This is one half of an L-shaped corner leg for a wooden exercise machine. It stands under a side board. A second leg board, 32 mm thick, butts against its inner face, flush with the end of the machine.

Datum is the machine's outer corner at floor level. The side board is 32 mm thick, its outer face is on the datum and its underside is 205 mm up. A 3 mm floor pad goes underneath. The frame's upright corners are rounded to 12 mm, and the leg must follow.

A corner can see 1,760 N, from a user standing there plus a share of the machine. The machine is also lifted at one end and rolled about. Rooms go from dry to damp over the year. The same leg serves two diagonally opposite corners, so make 600 a year.

Walnut matches the frame, and with the grain upright the leg keeps its height as the humidity changes. I make it 32 mm thick to sit flush under the side board, 130 mm wide and 202 mm tall, which leaves room for the pad. Even alone it sees only 1,760 / (32 × 130) = 0.4 MPa; the width is there for a steady stance.

Two 10 mm dowels go up into the side board, 40 and 100 mm from the machine's end, in holes 27 mm deep. At this joint, glue goes on the dowels only. The leg swells across its width while the board above doesn't lengthen, and a fully glued joint would fight that.

Two more dowels join the other leg board, 50 and 150 mm above the floor. Their holes are 22 mm deep, so 10 mm of wood remains outside.

The blank is sawn, its outer corner shaped to 12 mm and the other upright edges to 2 mm, then drilled and oiled, all but the dowel holes and the faces that take glue, where oil would weaken the bond.

The model, in FreeCAD:

```python
"""Right side leg."""

import FreeCAD as App
import Part
from FreeCAD import Vector

HEIGHT = 340
BOARD_T, BOARD_H, EDGE_R, CORNER_R = 32, 135, 2, 12
LEG_TOP = HEIGHT - BOARD_H
SIDE_LEG_W = 130
SOLE_T = 3
DOWEL_D, DOWEL_L, DOWEL_IN_FACE, DOWEL_ROOM = 10, 50, 20, 2
LEG_DOWELS_Z = (50, 150)
SIDE_DOWELS_Y = (40, 100)

FACE_HOLE, EDGE_HOLE = (depth + DOWEL_ROOM for depth in (DOWEL_IN_FACE, DOWEL_L / 2))


def upright_edges(shape, corners):
    """Vertical edges of shape that stand on the given (x, y) corners."""
    return [
        edge
        for edge in shape.Edges
        if any(all(abs(v.X - x) < 1e-6 and abs(v.Y - y) < 1e-6 for v in edge.Vertexes) for x, y in corners)
    ]


leg = Part.makeBox(BOARD_T, SIDE_LEG_W, LEG_TOP - SOLE_T, Vector(-BOARD_T, 0, SOLE_T))
leg = leg.makeFillet(EDGE_R, upright_edges(leg, [(-BOARD_T, 0), (-BOARD_T, SIDE_LEG_W), (0, SIDE_LEG_W)]))
leg = leg.makeFillet(CORNER_R, upright_edges(leg, [(0, 0)]))

face_holes = [
    Part.makeCylinder(DOWEL_D / 2, FACE_HOLE, Vector(-BOARD_T, BOARD_T / 2, z), Vector(1, 0, 0))
    for z in LEG_DOWELS_Z
]
edge_holes = [
    Part.makeCylinder(DOWEL_D / 2, EDGE_HOLE, Vector(-BOARD_T / 2, y, LEG_TOP), Vector(0, 0, -1))
    for y in SIDE_DOWELS_Y
]

result = leg.cut(face_holes + edge_holes)
Part.show(result)
```
